For model builders who need a pushrod at an unusual angle or radius, each servo comes with one output arm that they can drill themselves. Heights are from the shaft's free end.

- Shaft: 25-tooth spline, 5.9 mm over the tips and 5.3 mm at the roots, 3.6 mm long. The arm goes on by hand without play.
- The servo's case rises to 3.8 mm below the shaft's end; do not touch it.
- Screw: M3 × 8, head 5.6 mm across. At least 6 mm must enter the shaft, whose thread is 7.4 mm deep.
- Ready-made holes for 1.8 mm wire at 19 mm radius or more, all round; space to drill more, down to 8 mm.
- Torque: 1.65 N·m at stall, reversing.
- Oil mist, damp air. 20,000 a year.

Drilling at any angle calls for a full disc. It is 48.4 mm across and 2.4 mm thick, with eight 1.9 mm holes at 21 mm radius. Eight and 25 have no common factor, so moving the disc round the spline offers a hole every 1.8°.

PBT-GF30 is stiff, changes little in damp air and can be drilled. A stall on a hole drilled at 8 mm puts 206 N on 1.9 × 2.4 mm, or 45 MPa. On top, six low rings and eight spokes mark where to drill.

The splined hub, 9.4 mm across, holds the plate 3.4 mm above its foot, which leaves space under the disc for the pushrod's end. The socket is 3.5 mm deep, so the foot stays 0.3 mm off the case. Its flanks meet the spline size on size, while tips and roots clear by 0.05 mm, so it goes on by hand. The screw clamps a 1.4 mm floor and enters the shaft by 6.6 mm.

The part in FreeCAD (millimetres):

```python
"""Disc horn."""

import math
import FreeCAD as App
import Part
from FreeCAD import Vector

SPLINE_L = 3.6
SPLINE_D, SPLINE_ROOT_D, SPLINE_TEETH = 5.9, 5.3, 25  # the 25T servo spline
HORN_T, HORN_HUB_D, HORN_HUB_H, HORN_RING_H = 2.4, 9.6, 3.4, 0.5
HORN_SEAT_D, HORN_FLOOR, HORN_SCREW_HOLE, LINK_HOLE, LINK_PITCH = 6.4, 1.4, 3.4, 1.9, 3.3
HORN_CLEAR = 0.05  # at the spline's tips and roots; the flanks meet size on size
DISC_D, DISC_HOLE_R, DISC_HOLES, DISC_RIBS, DISC_RIB_PITCH, RIB_W, RIB_H = 48.4, 21, 8, 6, 2.6, 0.7, 0.2
DISC_EJECTORS, EJECTOR_R, EJECTOR_D, EJECTOR_DEPTH = 4, 12.6, 6.5, 0.15  # the ejector pins' seats, on the hub's side
ORIGIN, AXIS_Z = Vector(0, 0, 0), Vector(0, 0, 1)


def turned(points):
    """A round piece, from the (radius, z) corners of its half section."""
    corners = [Vector(r, 0, z) for r, z in points]
    return Part.Face(Part.makePolygon(corners + corners[:1])).revolve(ORIGIN, AXIS_Z, 360)


def spline(z=0, clear=0.0):
    """The straight-sided serration of the output shaft; a horn's has the same flanks, and clears tips and roots."""
    along = 0.3 * 2 * clear / (SPLINE_D - SPLINE_ROOT_D)
    tooth = ((along - 0.4, SPLINE_ROOT_D), (along - 0.1, SPLINE_D), (0.1 - along, SPLINE_D), (0.4 - along, SPLINE_ROOT_D))
    corners = [(2 * math.pi * (k + share) / SPLINE_TEETH, d / 2 + clear) for k in range(SPLINE_TEETH) for share, d in tooth]
    points = [Vector(r * math.cos(turn), r * math.sin(turn), z) for turn, r in corners]
    return Part.Face(Part.makePolygon(points + points[:1]))


def spoke(z):
    """A drafted rib along +x, from the hub to near the rim."""
    start, end, height = HORN_HUB_D / 2 + 1, DISC_D / 2 - 0.6, RIB_H + 0.05
    wires = []
    for h in (0, height):
        inset = h * math.tan(math.radians(35))
        x1, x2, y = start + inset, end - inset, RIB_W / 2 - inset
        wires.append(Part.makePolygon([Vector(x1, -y, z + h), Vector(x2, -y, z + h), Vector(x2, y, z + h),
                                       Vector(x1, y, z + h), Vector(x1, -y, z + h)]))
    return Part.makeLoft(wires, True, True)


def make_horn(plan, holes, ribbed=False):
    """A horn's plate on its splined hub, which stands on z = 0."""
    top, seat_z = HORN_HUB_H + HORN_T, SPLINE_L + HORN_FLOOR - 0.1
    plate = plan.translated(Vector(0, 0, HORN_HUB_H)).extrude(Vector(0, 0, HORN_T))
    plate = plate.makeFillet(0.3, [e for e in plate.Edges if e.CenterOfMass.z > top - 0.01])
    hub = turned([(0, 0), (HORN_HUB_D / 2 - 0.4, 0), (HORN_HUB_D / 2 - 0.2, 0.3), (HORN_HUB_D / 2 - 0.1, HORN_HUB_H - 0.6), (HORN_HUB_D / 2 + 0.5, HORN_HUB_H),
                  (HORN_HUB_D / 2, top), (HORN_HUB_D / 2 - 0.3, top + HORN_RING_H), (0, top + HORN_RING_H)])
    horn = plate.fuse(hub).removeSplitter()
    if ribbed:  # rings and spokes mark where further holes are drilled
        ribs = []
        for k in range(DISC_RIBS):
            r = DISC_HOLE_R - k * DISC_RIB_PITCH
            ribs.append(turned([(r - RIB_W / 2, top), (r + RIB_W / 2, top), (r + RIB_W / 5, top + RIB_H), (r - RIB_W / 5, top + RIB_H)]))
        for k in range(DISC_HOLES):
            ribs.append(spoke(top).rotated(ORIGIN, AXIS_Z, 360 * k / DISC_HOLES))
        horn = horn.multiFuse(ribs).removeSplitter()
    horn = horn.cut(spline(0, HORN_CLEAR).extrude(Vector(0, 0, SPLINE_L - 0.1)))
    horn = horn.cut(Part.makeCone(SPLINE_D / 2 + 0.3, SPLINE_D / 2 - 0.6, 0.6))
    horn = horn.cut(Part.makeCylinder(HORN_SCREW_HOLE / 2, top))
    horn = horn.cut(Part.makeCone(HORN_SEAT_D / 2 - 0.1, HORN_SEAT_D / 2, top + HORN_RING_H - seat_z, Vector(0, 0, seat_z)))
    for x, y in holes:
        horn = horn.cut(Part.makeCylinder(LINK_HOLE / 2, HORN_T + 1, Vector(x, y, HORN_HUB_H)))
    return horn


def link_holes(count, outer_r, each):
    return [((outer_r - j * LINK_PITCH) * math.cos(2 * math.pi * k / count), (outer_r - j * LINK_PITCH) * math.sin(2 * math.pi * k / count)) for k in range(count) for j in range(each)]


plan = Part.Face(Part.Wire(Part.makeCircle(DISC_D / 2)))
horn = make_horn(plan, link_holes(DISC_HOLES, DISC_HOLE_R, 1), ribbed=True)
for k in range(DISC_EJECTORS):
    turn = math.radians(45 + 360 * k / DISC_EJECTORS)
    seat = Vector(EJECTOR_R * math.cos(turn), EJECTOR_R * math.sin(turn), HORN_HUB_H)
    horn = horn.cut(Part.makeCylinder(EJECTOR_D / 2, EJECTOR_DEPTH, seat))

result = horn.removeSplitter()
Part.show(result)
```
